Please design the outer cap of a robot's little fingertip, 200 a year.

Datum: end-joint axis, y toward the finger's back, z toward the tip.
- Metal core: 8 wide, y -7 to 4.7, up to z 9.6; then a 7 wide tongue up to z 21.6. The cap slides on from the tip and is held by one M1.6 screw, in the core's -x side at y -3.6, z 8.4.
- Rubber pad: egg-shaped, 7.7 × 12.2, from about z 10 to 23 on the palm side. It stands on a force sensor on the tongue, tilted 13°. It must not touch the cap, or the reading is false.
- Sensor lead: 1 × 0.15, down the core's +x side to the joint.
- Return spring: 4 mm across, close behind the joint. The neighbouring segment's ear that holds it is 4.9 wide, and swings out to y 5.5 as the joint bends.

The joint bends 44° toward the palm. The neighbouring finger segment is 13 wide and 16 deep, y -9.2 to 6.8, and the cap should continue its shape. With the joint straight, that segment's shell ends at z -1.6, bevelled down to -6.3 on the palm side. It takes knocks, but no grip force.

The grip goes through pad and sensor into the core, so the cap only guards and shapes the fingertip. Powder-printed PA12 suits that. It is tough, and it gives the domed skin, slanted window and inner lead groove without a mould, which 200 a year would not repay.

The skin is 12.6 wide and 16 deep, and closes in a dome at z 25.5. Its foot is cut on a slant, from z -1 at the back to 7.5 on the palm side, so the joint can bend.

Inside, 0.25 clearance lets the printed surface slide over the core. A small raised pad round the screw closes that gap, so the screw pulls the cap against metal instead of bending its wall.

The window follows the pad's outline with 0.5 all round. A 2 mm groove takes the lead down the +x side, with its wall flared toward the joint so that the lead never bends over an edge. A pocket behind the joint, 5.4 wide and out to y 5.8, clears the spring and the ear that holds it.

The model, in CadQuery:

```python
"""Small cap."""

import math
import cadquery as cq


def polar(radius, angle, centre=(0, 0)):
    return centre[0] + radius * math.cos(math.radians(angle)), centre[1] + radius * math.sin(math.radians(angle))


CLEAR = {1.6: 1.8, 2: 2.2, 2.5: 2.7, 3: 3.4}
FRAME_W = 8
HEAD_W = 4.9
BUSH_FLANGE_T = 0.2
END_PLAY = 0.1
FORK_GAP = HEAD_W + 2 * BUSH_FLANGE_T + END_PLAY
EAR_R = 2.15
FRAME_FRONT, FRAME_BACK, CORNER_R = -7, 4.7, 1
SPRING_L = 15.8
SPRING_FOOT, SPRING_ANGLE = polar(3.6, 38), 98
SPRING_ROOM = (5.8, 5.5)
TIP_LENGTH, TIP_WIDTH, TIP_SLANT = 25.5, 12.6, 7.5
PAD_FROM, PAD_TO, PAD_W = 10.6, 23, 8.2
SLEEVE_FRONT, SLEEVE_BACK = -9.2, 6.8
FULLNESS = 3.4  # of the section: 2 is an ellipse
SLIDE_FIT = 0.25
EDGE_R = 0.5
TIP_HEEL = -1
LEAD_GROOVE_W, LEAD_GROOVE_X = 2, 5.3  # the sensor's lead lies in it with its width along the pins, so that every joint bends it flatwise
LEAD_FREE, LEAD_FLARE_R, LEAD_FLARE_Y = 7, 6, -5  # so far from each joint the groove begins to flare toward the palm side
SIDE_SCREW = 1.6
SIDE_SEAT_T = 1
SIDE_BORE_D = 3.6
CAP_SCREW = (-3.6, 8.4)
PAD_SEAT_Y = -5.6
PAD_SEAT_TILT = 13
PAD_HEEL, PAD_WAIST, PAD_FULLNESS, PAD_MIDDLE = -0.5, 0.38, (2.9, 2.1), 0.52  # shares of a pad's length: its widest place and its middle rib; fullness of heel and nose
TONGUE_W = 7  # the tip core under the pad
SENSOR_L = 10
SENSOR_R = 2
PAD_GAP = 0.5
FAR = 60


def contour(*wheels):
    """The outline, in the side view, of a belt that runs counter-clockwise round wheels (x, y, radius); a radius of 0 is a corner, as the first must be."""
    normals = []
    for (x0, y0, r0), (x1, y1, r1) in zip(wheels, wheels[1:] + wheels[:1]):
        normals.append(math.degrees(math.atan2(y1 - y0, x1 - x0) - math.acos((r0 - r1) / math.hypot(x1 - x0, y1 - y0))))
    outline = cq.Workplane("YZ").moveTo(*wheels[0][:2])
    for k, (x, y, r) in enumerate(wheels):
        first, last = normals[k - 1], normals[k]
        if r:
            turn = (last - first) % 360
            outline = outline.threePointArc(polar(r, first + turn / 2, (x, y)), polar(r, last, (x, y)))
        if k + 1 < len(wheels):
            x1, y1, r1 = wheels[k + 1]
            outline = outline.lineTo(*polar(r1, last, (x1, y1)))
    return outline.close()


def loop(workplane, points):
    return workplane.spline(points, periodic=True, parameters=list(range(len(points) + 1)), makeWire=True)


def oval(z, width, front, back, fullness):
    """A digit's section: fuller than an ellipse."""
    reach = lambda a: (abs(math.cos(math.radians(a))) ** fullness + abs(math.sin(math.radians(a))) ** fullness) ** (-1 / fullness)
    unit = [polar(reach(a), a) for a in range(0, 360, 15)]
    points = [(x * width / 2, (front + back) / 2 + y * (back - front) / 2) for x, y in unit]
    return loop(cq.Workplane("XY", origin=(0, 0, z)), points).val()


def faired(rows, step):
    """The rows at even steps of their first number, their kinks smoothed: a loft through uneven sections bulges."""
    count, even = round(abs(rows[-1][0] - rows[0][0]) / step), []
    for k in range(count + 1):
        at = rows[0][0] + (rows[-1][0] - rows[0][0]) * k / count
        a, b = next(pair for pair in zip(rows, rows[1:]) if (at - pair[0][0]) * (at - pair[1][0]) < 1e-9)
        even.append([u + (v - u) * (at - a[0]) / (b[0] - a[0]) for u, v in zip(a, b)])
    for _ in range(2):
        even[1:-1] = [[(u + 2 * v + w) / 4 for u, v, w in zip(*three)] for three in zip(even, even[1:], even[2:])]
    return even


def digit_skin(rows, fullness, end):
    """A smooth solid along Z through rows (z, width, front, back); at end (y, z) it closes in a dome."""
    sections = [oval(*row, fullness) for row in faired(rows, 1.5)]
    z, width, front, back = rows[-1]
    for share in (0.1, 0.2, 0.31, 0.42, 0.54, 0.67, 0.8, 0.93):
        keep, rise = polar(1, 90 * share)
        sections.append(oval(z + (end[1] - z) * rise, width * keep, end[0] + (front - end[0]) * keep, end[0] + (back - end[0]) * keep, 2 + (fullness - 2) * keep))
    return cq.Workplane(obj=cq.Solid.makeLoft(sections))


def block(x, y, z):
    """A box between two values on each axis."""
    return cq.Workplane("XY").box(x[1] - x[0], y[1] - y[0], z[1] - z[0], centered=False).translate((x[0], y[0], z[0]))


def both(width):
    return -width / 2, width / 2


def post(place, d, start, end):
    """A round bar along the Z of place."""
    return cq.Workplane(place).workplane(offset=start).circle(d / 2).extrude(end - start)


def lead_groove(start, end, top):
    """Straight from start to end; beyond them its palm-side wall rolls away, so that the lead never bends over an edge."""
    groove = block((0, LEAD_GROOVE_X), (LEAD_FLARE_Y, LEAD_GROOVE_W / 2), (-FAR, top))
    wall = (
        cq.Workplane("YZ")
        .center(-LEAD_GROOVE_W / 2 - LEAD_FLARE_R, (start + end) / 2)
        .slot2D(end - start + 2 * LEAD_FLARE_R, 2 * LEAD_FLARE_R, 90)
        .extrude(LEAD_GROOVE_X)
    )
    return groove.cut(wall)


# On the side of the frame, with Z outward: where the one screw draws the shell against it
screw = cq.Plane(origin=(-FRAME_W / 2, *CAP_SCREW), xDir=(0, 0, 1), normal=(-1, 0, 0))

# The slanted plane under the tip's pad: its Y runs toward the tip and its Z out through the pad
tilt = math.radians(PAD_SEAT_TILT)
seat = cq.Plane(origin=(0, PAD_SEAT_Y, PAD_FROM), xDir=(1, 0, 0), normal=(0, -math.cos(tilt), math.sin(tilt)))
pad_length = (PAD_TO - PAD_FROM) / math.cos(tilt) + PAD_HEEL
pad_middle = PAD_MIDDLE * pad_length  # along the seat: the middle rib, and under it the puck and the film
sensor_tail = pad_middle - SENSOR_L / 2 + SENSOR_R  # along the seat: where the lead leaves the film's side
core_top = PAD_FROM - 1  # where the tip core narrows to its tongue


def on_seat(along, out):
    point = seat.toWorldCoords((0, along, out))
    return point.y, point.z


def pad_outline(more):
    """An egg, blunt at its heel; with more = 0 it runs in the gap between pad and cap."""
    waist, points = PAD_WAIST * pad_length, []
    for angle in range(0, 360, 15):
        x, y = polar(1, angle)
        fullness, reach = (PAD_FULLNESS[1], pad_length - waist) if y > 0 else (PAD_FULLNESS[0], waist - PAD_HEEL)
        size = (abs(x) ** fullness + abs(y) ** fullness) ** (-1 / fullness)
        points.append((x * size * (PAD_W / 2 + more), waist + y * size * (reach + more)))
    return loop(cq.Workplane(seat), points)


def tongue(front, more):
    """The upper corners of a tip core's side view: a wedge whose slanted face lies under the pad, with the spring's pin behind it."""
    end = pad_middle + SENSOR_L / 2
    start = (front - more - on_seat(0, more)[0]) / math.sin(tilt)
    back = FRAME_BACK - CORNER_R, core_top - CORNER_R, CORNER_R + more
    spring_top = polar(SPRING_L, SPRING_ANGLE, SPRING_FOOT)
    return [back, (*spring_top, EAR_R + more), (*on_seat(end + 2 * more, more), 0), (*on_seat(start, more), 0)]


# Skin, cut off aslant at its foot
dome = TIP_LENGTH - 9.5
rows = [
    (-2, TIP_WIDTH, SLEEVE_FRONT, SLEEVE_BACK),
    (dome * 0.3, TIP_WIDTH, SLEEVE_FRONT, SLEEVE_BACK),
    (dome * 0.55, TIP_WIDTH, -8.9, 6.6),
    (dome * 0.8, TIP_WIDTH * 0.98, -8.3, 6),
    (dome, TIP_WIDTH * 0.95, -7.6, 5.3),
]
foot = cq.Plane(
    origin=(0, SLEEVE_FRONT, TIP_SLANT),
    xDir=(1, 0, 0),
    normal=(0, TIP_SLANT - TIP_HEEL, SLEEVE_BACK - SLEEVE_FRONT),
)
cap = (
    digit_skin(rows, FULLNESS, (-0.8, TIP_LENGTH))
    .cut(cq.Workplane(foot).rect(2 * FAR, 2 * FAR).extrude(-FAR))
    .faces("<Z")
    .edges()
    .fillet(EDGE_R)
)

# Room for the tip core
core = contour(
    (FRAME_FRONT - SLIDE_FIT, -5, 0),
    (FRAME_BACK + SLIDE_FIT, -5, 0),
    *tongue(FRAME_FRONT, SLIDE_FIT),
).extrude(FRAME_W / 2 + SLIDE_FIT, both=True)
for side, shoulder in ((-1, core_top), (1, on_seat(sensor_tail, 0)[1])):  # one shoulder leaves room for the sensor's lead
    core = core.cut(block(sorted((side * (TONGUE_W / 2 + SLIDE_FIT), side * FAR)), (-FAR, FAR), (shoulder + SLIDE_FIT, FAR)))
cap = cap.cut(core)

# Lead, spring and pad
cap = (
    cap.cut(lead_groove(LEAD_FREE, FAR, core_top + 3))
    .cut(block(both(FORK_GAP), (0, SPRING_ROOM[0]), (-FAR, SPRING_ROOM[1])))
    .cut(pad_outline(PAD_GAP / 2).extrude(FAR))
)

# Side screw
result = (
    cap.union(post(screw, SIDE_BORE_D, 0, 2 * SLIDE_FIT))
    .cut(post(screw, CLEAR[SIDE_SCREW], -1, SIDE_SEAT_T))
    .cut(post(screw, SIDE_BORE_D, SIDE_SEAT_T, FAR))
)
```
